At the end of each front arm of a small quadcopter, a cover closes the gear pod from below and stands the aircraft on the ground. 600,000 are needed a year.

Datum: rotor axis, x outward along the arm, z = 0 at the arm's underside, mm.

- Ground: z = -30.3.
- The pod is a round wall of 19 diameter, ending at z = 3.4. The arm, 10.5 wide, enters it from -x.
- Two ribs, 2.4 thick, stand on the outside of the pod's wall at (7.25, ±5.7) and end at z = 5.5, above the cover's rim.
- The arm's moulding gate is on the pod's wall at +x, at its lower end. It needs room 3 wide and 0.5 deep.
- Screw faces on the arm: (-10.6, ±6.7), z = 3.4, for 1.4 mm screws from below.
- Lower shaft bush: 4 x 2, from z = -0.5 to 1.5. The shaft ends at z = -1.5.
- Crown wheel: 16.4 diameter, lowest point z = 1.8 at its hub.
- The motor's can lies along x with its lowest line at z = 1.85. A 1 mm rubber pad at x = -16 must press it up by a quarter of the pad's thickness, and air must reach it.
- The neighbouring cover ends at x = -23.2.
- Hard landing: 4 N upward at x = 5.7 on the foot.

Cup, motor lid and leg are one ABS moulding. A separate leg would need its own joint just where the landing load enters.

The cup is 21 mm across and reaches up to z = 5.4, so it wraps the pod's wall by 2 mm and centres the lower bush under the upper one. The bush is pressed into a 3.94 mm seat over a small nub that clears the shaft's end.

The leg tapers from 12 to 6.5 mm in width. It is hollow with walls of about 1.2 mm, to save mass and avoid sink marks, and its hollow opens upward for the core. The landing tips the cover about its screw posts: 4 x 13.9 / 2.45 = 23 N, or about 11 N a screw. That is the most they bear, for the pod's two ribs stop the cup's rim once it has risen 0.1 mm.

The flat part under the motor has its inner face at z = 1.1. That leaves 0.75 mm for the 1 mm pad, a squeeze of a quarter. Six 1.6 mm holes let air in.

The model, in FreeCAD:

```python
"""Front pod cover."""

import math
import FreeCAD as App
import Part
from FreeCAD import Vector

SHUT_OFF = 3  # the lean of an edge along which the mould's halves shut on each other
CLEAR = 1.6
SEAT = 1.2
FRONT_Z = 30.3
REACH = 72.5
ARM_W = 10.5
ARM_WALL = 1.1
COVER_END = 49.3
POD_R = 9.5
POD_SPLIT = 3.4
CUP_R, CUP_LOW, CUP_TOP = 10.6, -2, 5.4
CUP_NOTCH = (5, 1.6)  # width and depth, in the cup's rim
ARM_GATE_POCKET = (3, 0.5)  # width and depth, inside the cup under its notch
POD_SCREW = (-10.6, 6.7)
COOL_X, COOL_PITCH, COOL_D = -16.6, (4.6, 5.2), 2.2
LEG_TOP, LEG_FOOT = (3, 9.6, 12), (4, 7.4, 6.5)  # inner face, outer face, width
BUSH_D, BUSH_LONG, BUSH_Z = 4, 2, (-0.5, 9)  # ISO 2795 bush 1.5 x 4 x 2
BUSH_SEAT_D = BUSH_D - 0.06


def tan(degrees):
    return math.tan(math.radians(degrees))


def oblong(x0, x1, y0, y1, z):
    return Part.makePolygon([Vector(x1, y0, z), Vector(x1, y1, z), Vector(x0, y1, z), Vector(x0, y0, z), Vector(x1, y0, z)])


def outline(points, z=0):
    """A closed wire through square corners (x, y, radius)."""
    corners = []
    for k, p in enumerate(points):
        before, here, after = (Vector(q[0], q[1], z) for q in (points[k - 1], p, points[(k + 1) % len(points)]))
        a, b = (before - here).normalize(), (after - here).normalize()
        corners.append((here + a * p[2], here + (a + b) * (p[2] * (1 - math.sqrt(0.5))), here + b * p[2]))
    edges = []
    for (start, middle, end), following in zip(corners, corners[1:] + corners[:1]):
        edges.append(Part.Arc(start, middle, end).toShape())
        edges.append(Part.LineSegment(end, following[0]).toShape())
    return Part.Wire(edges)


def block(x0, x1, y0, y1, z0, z1, draft):
    """A drafted box or rib; it has these sizes at its free end z1."""
    grow = abs(z1 - z0) * tan(draft)
    return Part.makeLoft([oblong(x0 - grow, x1 + grow, y0 - grow, y1 + grow, z0), oblong(x0, x1, y0, y1, z1)], True, True)


def post(x, y, z0, z1, d, draft=0.6, seam=0):
    """A round boss or core pin that stands on z0 and is d across at its free end z1; its seam faces the given angle."""
    high = abs(z1 - z0)
    base = Vector(x, y, min(z0, z1))
    if not draft:
        return Part.makeCylinder(d / 2, high, base)
    root, tip = d / 2 + high * tan(draft), d / 2
    if z1 > z0:
        cone = Part.makeCone(root, tip, high, base)
    else:
        cone = Part.makeCone(tip, root, high, base)
    if seam:
        cone.rotate(base, Vector(0, 0, 1), seam)
    return cone


def leg(wall=0.0):
    """A front leg, or its hollow."""
    def shape(size, z):
        inner, outer, width = size
        round_off = max(min(0.42 * width, outer - inner - 1.3) - wall, 0.15)
        round_in = max(1.2 - wall, 0.15)
        x0, x1, half = inner + wall, outer - wall, width / 2 - wall
        return outline([(x1, -half, round_off), (x1, half, round_off), (x0, half, round_in), (x0, -half, round_in)], z)
    return Part.makeLoft([shape(LEG_TOP, CUP_LOW + 0.2 + 1.2 * wall), shape(LEG_FOOT, 1.5 * wall - FRONT_Z)], True, True)


def cup_notch():
    wide, deep = CUP_NOTCH
    return block(CUP_R - 2, CUP_R + 1, -wide / 2, wide / 2, CUP_TOP + 1, CUP_TOP - deep, SHUT_OFF)


def beam_notch():
    """Where the arm's beam enters the cup."""
    return block(-14, -5, -ARM_W / 2 - 0.1, ARM_W / 2 + 0.1, CUP_TOP + 1, POD_SPLIT, SHUT_OFF)


with_leg = True

floor, seat, inner = CUP_LOW + ARM_WALL, BUSH_Z[0], ARM_W / 2 - ARM_WALL
x, y = POD_SCREW

plate = Part.makeBox(REACH - COVER_END - POD_R + 2, ARM_W, ARM_WALL, Vector(COVER_END - REACH, -ARM_W / 2, 0))
for column in (-1, 0, 1):
    for side in (1, -1):
        plate = plate.cut(post(COOL_X + column * COOL_PITCH[0], side * COOL_PITCH[1] / 2, -1, ARM_WALL + 1, COOL_D - 0.6, 0))

cup = post(0, 0, CUP_TOP, CUP_LOW, 2 * CUP_R - 0.2, 0.8)
cup = cup.makeFillet(0.6, [e for e in cup.Edges if e.CenterOfMass.z < CUP_LOW + 0.1])

# The seams of the screw posts lie inside the cup's wall
posts = [post(x, side * y, POD_SPLIT, 0, 4.9, seam=math.degrees(math.atan2(-side * y, -x))) for side in (1, -1)]
cover = cup.multiFuse([plate] + posts).removeSplitter()

cover = cover.cut(post(0, 0, CUP_TOP + 1, floor, 2 * POD_R + 0.06, 0.8))
cover = cover.cut(beam_notch()).cut(cup_notch())
cover = cover.cut(block(-11.5, -5, -inner, inner, 7, ARM_WALL, 0.6))

# The arm's gate lies in a pocket
wide, deep = ARM_GATE_POCKET
pocket = post(0, 0, CUP_TOP, POD_SPLIT - 0.2, 2 * (POD_R + deep), 0.8, seam=180)
pocket = pocket.common(block(0, CUP_R, -wide / 2, wide / 2, CUP_TOP, POD_SPLIT - 0.2, 1))
cover = cover.cut(pocket)

for side in (1, -1):
    cover = cover.cut(post(x, side * y, -1, POD_SPLIT - SEAT, 2.85))
    cover = cover.cut(post(x, side * y, 0, 5, CLEAR, 0))
cover = cover.removeSplitter()

# The seat of the lower bush, over the shaft's nub
profile = [(0.95, CUP_LOW - 1.8), (2, CUP_LOW - 1.8), (2.15, CUP_LOW), (3.15, CUP_LOW + 0.2), (3.1, seat + BUSH_LONG - 0.1), (BUSH_D / 2 + 0.1, seat + BUSH_LONG - 0.1),
           (BUSH_SEAT_D / 2, seat + BUSH_LONG - 0.4), (BUSH_SEAT_D / 2, seat), (0.95, seat)]
bush_seat = Part.Face(Part.makePolygon([Vector(px, 0, pz) for px, pz in profile + profile[:1]]))
cover = cover.fuse(bush_seat.revolve(Vector(0, 0, 0), Vector(0, 0, 1), 360))
cover = cover.cut(post(0, 0, 0, CUP_LOW - 2, 1.9))

if with_leg:
    cover = cover.fuse(leg()).cut(leg(ARM_WALL))

result = cover
Part.show(result)
```
